One motor pinion has to turn two further pinions in a walking toy, all three at the same speed and in the same direction. This gear sits between them. The pinions are acetal, module 1, with 8 teeth 3.8 mm wide and a profile shift of +0.3; their axes lie 16 mm from this gear's, in front and at both sides. Peak load is 15 N at the teeth, in either direction.

It idles on a fixed acetal axle, 4.8 mm in diameter and fully round only over the last 1.8 mm at each end of its place. From the teeth's middle plane that place reaches 4.05 mm down and 2.3 mm up. A moving bar passes 2.6 mm below the plane, at 8 mm or more from the axis. 50,000 a year.

Centres of 16 mm with 8-tooth pinions call for 24 teeth, so the gear turns at 25 rpm when the pinions do 75. A shift of -0.3 matches the pinions'. PA6 is chosen because it runs dry on the acetal pinions and axle.

The teeth are 3.8 mm wide and see 15 / (3.8 x 1 x 0.3) = 13 MPa, in both directions as on any idler. Their lower face is 1.9 mm below the middle plane. The hub reaches 3.9 mm down, so the gear can sink 4.05 - 3.9 = 0.15 mm on its axle, and while level clears the moving bar by 2.6 - 1.9 - 0.15 = 0.55 mm. The 5 mm bore, straight over 5.4 mm, also lets it tilt by 0.2 / 5.4 = 0.037. It then stands on the edge of its hub, 3.5 mm from the axis, and the tips of its teeth, at 12.6 mm, come (12.6 - 3.5) x 0.037 = 0.34 mm lower, which still leaves 0.21 mm.

The hub is 7 mm across and 6 mm long. It must span both round lands of the axle, because the cross section between them gives no proper bearing. It keeps 0.35 mm of end play. Between hub and rim there is only a 1.4 mm web with four ringed holes. A small pad beside the hub takes the gate, and keeps its mark below the face.

The part in CadQuery (millimetres):

```python
"""Wheel."""

from math import acos, cos, degrees, pi, radians, sin, tan
import cadquery as cq

PITCH = 8
HOLE_D = 4.9
BARREL_D = 6.8
AXLE_LEAD = 0.3
BEARING_D = 5.0
THIN = 3.9
LAYER = PITCH / 2  # thin pieces stack at this pitch
PLAY = LAYER - THIN
PRESSURE_ANGLE, BACKLASH = 20, 0.1  # backlash: modules off each tooth
WHEEL = dict(module=1, count=24, shift=-0.3, tip_d=25.2)
GEAR_FACE, GEAR_LENGTH = 3.8, PITCH - 2 * PLAY
WHEEL_HUB_D = 7
WHEEL_WEB, WHEEL_RIM_D, WHEEL_HOLES_R = 1.4, 18.6, 6.2
WHEEL_GATE_D, WHEEL_GATE_X = 1.6, 4.1  # a pad beside the hub for the gate
GATE_WELL_H = 0.2
GEAR_Z = -2 * LAYER
STAY_GAP = 0.4


def polar(radius, angle):
    return radius * cos(radians(angle)), radius * sin(radians(angle))


def bearing_bore(length, diameter=BEARING_D, lead=AXLE_LEAD):
    """What is cut away for a shaft to turn in, centred on z = 0, with a lead-in at each end."""
    radius, top = diameter / 2, length / 2
    return (
        cq.Workplane("XZ")
        .polyline([(0, -top), (radius + lead, -top), (radius, lead - top), (radius, top - lead), (radius + lead, top), (0, top)])
        .close()
        .revolve(360, (0, 0), (0, 1))
    )


def teeth(module, count, shift, tip_d):
    """Outline of an involute spur gear with a tooth on +X."""
    pressure = radians(PRESSURE_ANGLE)
    pitch_r = module * count / 2
    base_r, root_r = pitch_r * cos(pressure), pitch_r + module * (shift - 1.25)
    thickness = module * (pi / 2 + 2 * shift * tan(pressure) - BACKLASH)

    def flank(radius, middle, side):
        roll = acos(min(1, base_r / radius))
        half = thickness / (2 * pitch_r) + tan(pressure) - pressure - tan(roll) + roll
        return polar(radius, middle + side * degrees(half))

    tip_r = tip_d / 2
    middle_r = (base_r + tip_r) / 2
    step = 360 / count
    outline = cq.Workplane("XY").moveTo(*flank(root_r, 0, -1))
    for i in range(count):
        angle = i * step
        outline = (
            outline.lineTo(*flank(base_r, angle, -1))
            .threePointArc(flank(middle_r, angle, -1), flank(tip_r, angle, -1))
            .threePointArc(polar(tip_r, angle), flank(tip_r, angle, 1))
            .threePointArc(flank(middle_r, angle, 1), flank(base_r, angle, 1))
            .lineTo(*flank(root_r, angle, 1))
            .threePointArc(polar(root_r, angle + step / 2), flank(root_r, angle + step, -1))
        )
    return outline.close()


STAY_Z = GEAR_Z + GEAR_FACE / 2 + STAY_GAP  # upper end of the gear's place on the axle
WHEEL_HUB_L = STAY_Z - 2 * PLAY - GEAR_Z + GEAR_LENGTH / 2

# toothed rim, web and the four barrels
wheel = (
    teeth(**WHEEL)
    .extrude(GEAR_FACE / 2, both=True)
    .cut(cq.Workplane("XY").circle(WHEEL_RIM_D / 2).extrude(GEAR_FACE / 2, both=True))
    .union(cq.Workplane("XY").circle(WHEEL_RIM_D / 2).extrude(WHEEL_WEB / 2, both=True))
)
barrels = cq.Workplane("XY").polarArray(WHEEL_HOLES_R, 45, 360, 4)
wheel = wheel.union(barrels.circle(BARREL_D / 2).extrude(GEAR_FACE / 2, both=True))
holes = cq.Workplane("XY").polarArray(WHEEL_HOLES_R, 45, 360, 4)
wheel = wheel.cut(holes.circle(HOLE_D / 2).extrude(GEAR_FACE / 2, both=True))

# gate pad
wheel = wheel.union(
    cq.Workplane("XY").center(WHEEL_GATE_X, 0).circle(WHEEL_GATE_D / 2).extrude(GEAR_FACE / 2 - GATE_WELL_H)
)

# hub and its bore
hub = cq.Workplane("XY", origin=(0, 0, -GEAR_LENGTH / 2)).circle(WHEEL_HUB_D / 2).extrude(WHEEL_HUB_L)
bore = bearing_bore(WHEEL_HUB_L).translate((0, 0, (WHEEL_HUB_L - GEAR_LENGTH) / 2))

result = wheel.union(hub).cut(bore)
```
